- Job: ties a ball nut to the underside of a palletizing robot's reach slider.
- Datum: the screw's axis, horizontal. The slider's flat underside is 61 mm above it.
- Nut: body 63 mm in diameter and 76 mm long; flange 93 mm, with flats 70 mm apart above and below; eight M8 screws on a 78 mm circle, at 15, 45, 135 and 165 degrees above and below the horizontal.
- The nut has to find its own centre on the screw before it is tightened, by up to 0.5 mm each way.
- Thrust: 23 kN at peak, in both directions, reversing every cycle. Nothing may creep.
- A cross bar lies 72 mm below the axis. Stop blocks begin 140 mm to each side.
- Quantity: 120 a year.

The thrust acts 61 mm below the slider, so the block must resist sliding and tipping together. I flame-cut it from 75 mm S355, and mill the seat, the nut's face and the bore, which have to be square to each other.

The bore is 64 mm, which gives the nut body its 0.5 mm all round. Eight M8 threads, 19 mm deep, take the flange. The block reaches 48 mm below the axis, 13 mm past the flange's lower flat, and clears the cross bar by 24 mm.

At the top it widens to 200 mm, so the slider's screws stand outside the nut, at 86 mm each side. Four M12 of class 10.9 at about 63 kN each grip 4 × 63 × 0.14 = 35 kN by friction, more than the 23 kN peak, so the joint doesn't creep. Two reamed 10 mm holes locate the block. The ears are 39 mm deep at their ends, which leaves metal under the 23 mm threads.

The model, in build123d:

```python
"""Reach nut block, lying on its side: the screw's axis is Z, the nut's flange bears on z = 0, and the slider is toward +Y."""

from math import asin, atan2, cos, degrees, dist, radians, sin, tan
from typing import NamedTuple
from build123d import *

UP = (0, 0, 1)
DOWN = (0, 0, -1)
FAR = (0, 1, 0)


def polar(r, angle, centre=(0, 0)):
    return centre[0] + r * cos(radians(angle)), centre[1] + r * sin(radians(angle))


def grid(xs, ys):
    return [(x, y) for x in xs for y in ys]


def on(z, points):
    return [(x, y, z) for x, y in points]


class Eye(NamedTuple):
    """A boss that an outline runs round."""
    x: float
    y: float
    r: float


def course(corners, closed=True):
    """The straight runs [start, end, heading] through corners (x, y), rounded corners (x, y, r) and eyes."""
    def reach(corner):
        return corner.r if isinstance(corner, Eye) else 0

    runs = []
    for a, b in zip(corners, [*corners[1:], *corners[:closed]]):
        way = degrees(atan2(b[1] - a[1], b[0] - a[0]) - asin((reach(b) - reach(a)) / dist(a[:2], b[:2])))
        runs.append([polar(reach(a), way - 90, a), polar(reach(b), way - 90, b), way])
    for before, corner, after in list(zip([runs[-1], *runs], corners, runs))[not closed:]:
        if len(corner) > 2 and not isinstance(corner, Eye):
            back = corner[2] * abs(tan(radians(after[2] - before[2]) / 2))
            before[1], after[0] = polar(-back, before[2], corner), polar(back, after[2], corner)
    return runs


def joined(runs, closed):
    edges = [Edge.make_line(a, b) for a, b, _ in runs]
    for (_, end, way), (start, _, _) in zip(runs, [*runs[1:], *runs[:closed]]):
        if dist(end, start) > 1e-6:
            edges.append(Edge.make_tangent_arc(end, polar(1, way), start))
    return edges


def outline(*corners):
    """A face of lines and arcs, anticlockwise."""
    face = Face(Wire(joined(course(corners), True)))
    return face if face.normal_at().Z > 0 else -face


def plate(face, t, *holes, windows=(), z=0):
    with BuildPart() as part:
        extrude(Pos(0, 0, z) * face, t, dir=UP)
        for window in windows:
            extrude(Pos(0, 0, z) * window, t, dir=UP, mode=Mode.SUBTRACT)
        drill(*holes)
    return part.part


PITCH = {3: 0.5, 4: 0.7, 5: 0.8, 6: 1, 8: 1.25, 10: 1.5, 12: 1.75, 16: 2, 20: 2.5}
CORE_DRILL = {4: 3.3, 5: 4.2, 8: 6.8, 12: 10.2}
LEAD_IN = 1


class Holes(NamedTuple):
    """Like holes: their mouths, the way these face, and how they are made (drilled, tapped, reamed or bored)."""
    kind: str
    at: list
    out: tuple
    d: float
    depth: float
    through: bool = False
    pitch: float = 0
    sink: tuple = (0, 0)

    @property
    def core(self):
        return CORE_DRILL[self.d] if self.d in CORE_DRILL and self.pitch == PITCH[self.d] else self.d - self.pitch

    @property
    def drilled_to(self):
        return self.depth if self.through else self.depth + {"tapped": 3 * self.pitch, "reamed": 0.6}.get(self.kind, 0)

    def mouths(self):
        return [Plane(p, z_dir=self.out).location for p in self.at]

    def from_behind(self):
        """The same through holes, made from their other end."""
        return self._replace(at=[tuple(Vector(p) - Vector(self.out) * self.depth) for p in self.at], out=tuple(-v for v in self.out))

    def seats(self):
        return [mouth * Pos(0, 0, -self.sink[1]) for mouth in self.mouths()]

    def threads(self):
        return [{"male": False, "d": self.d, "pitch": self.pitch, "from": list(p), "to": list(Vector(p) - Vector(self.out) * self.depth)} for p in self.at]


def tapped(at, out, m, depth, through=False, pitch=0):
    return Holes("tapped", at, out, m, depth, through, pitch or PITCH[m])


def reamed(at, out, d, depth, through=False):
    return Holes("reamed", at, out, d, depth, through)


def bored(at, out, d, depth, through=False):
    return Holes("bored", at, out, d, depth, through)


def drill(*tables):
    for holes in tables:
        r, depth = holes.d / 2, holes.depth
        wall = [(r + LEAD_IN, 0), (r, -LEAD_IN)] if holes.kind == "bored" else [(r, 0)]
        if holes.sink[1]:
            wall = [(holes.sink[0] / 2, 0), (holes.sink[0] / 2, -holes.sink[1]), (r, -holes.sink[1])]
        wall.append((r, -depth))
        if holes.drilled_to > depth:
            pilot = holes.core / 2 if holes.kind == "tapped" else r - 0.1
            wall += [(pilot, -depth), (pilot, -holes.drilled_to)]
        cutter = Solid.revolve(Face(Wire.make_polygon([(x, 0, z) for x, z in [(0, 0), *wall, (0, wall[-1][1])]])), 360, Axis.Z)
        add([mouth * cutter for mouth in holes.mouths()], mode=Mode.SUBTRACT)


REACH_Z = 1720
SLIDER_T, PIN_H = 29, 90  # plate 30, ground on both sides
NUT_D = 63
NUT_BOLTS = [polar(39, s * angle) for s in (-1, 1) for angle in (15, 45, 135, 165)]
NUT_SEAT = NUT_D + 1  # each nut centres itself on its screw before its flange is tightened
REACH_SCREW_Z = 1540
REACH_PLATE_Z = REACH_Z - PIN_H - SLIDER_T
REACH_NUT_T = 70
THREAD_DEPTH, DOWEL_DEPTH = 23, 12
REACH_NUT_BOLTS, REACH_NUT_DOWELS = grid((14, 56), (-86, 86)), grid([35], (-86, 86))  # four M12 grip 35 kN; the two pins alone would carry the thrust
REACH_NUT_DROP = REACH_PLATE_Z - REACH_SCREW_Z
REACH_NUT_PLAN = [(-52, -48, 15), (52, -48, 15), (100, 22, 10), (100, REACH_NUT_DROP), (-100, REACH_NUT_DROP), (-100, 22, 10)]
REACH_NUT_FACE_HOLES = [bored([(0, 0, 0)], DOWN, NUT_SEAT, REACH_NUT_T, True), tapped(on(0, NUT_BOLTS), DOWN, 8, 19)]
REACH_NUT_TOP_HOLES = tapped([(y, REACH_NUT_DROP, x) for x, y in REACH_NUT_BOLTS], FAR, 12, THREAD_DEPTH)
REACH_NUT_DOWEL_HOLES = reamed([(y, REACH_NUT_DROP, x) for x, y in REACH_NUT_DOWELS], FAR, 10, DOWEL_DEPTH)

result = plate(outline(*REACH_NUT_PLAN), REACH_NUT_T, *REACH_NUT_FACE_HOLES, REACH_NUT_TOP_HOLES, REACH_NUT_DOWEL_HOLES)
```
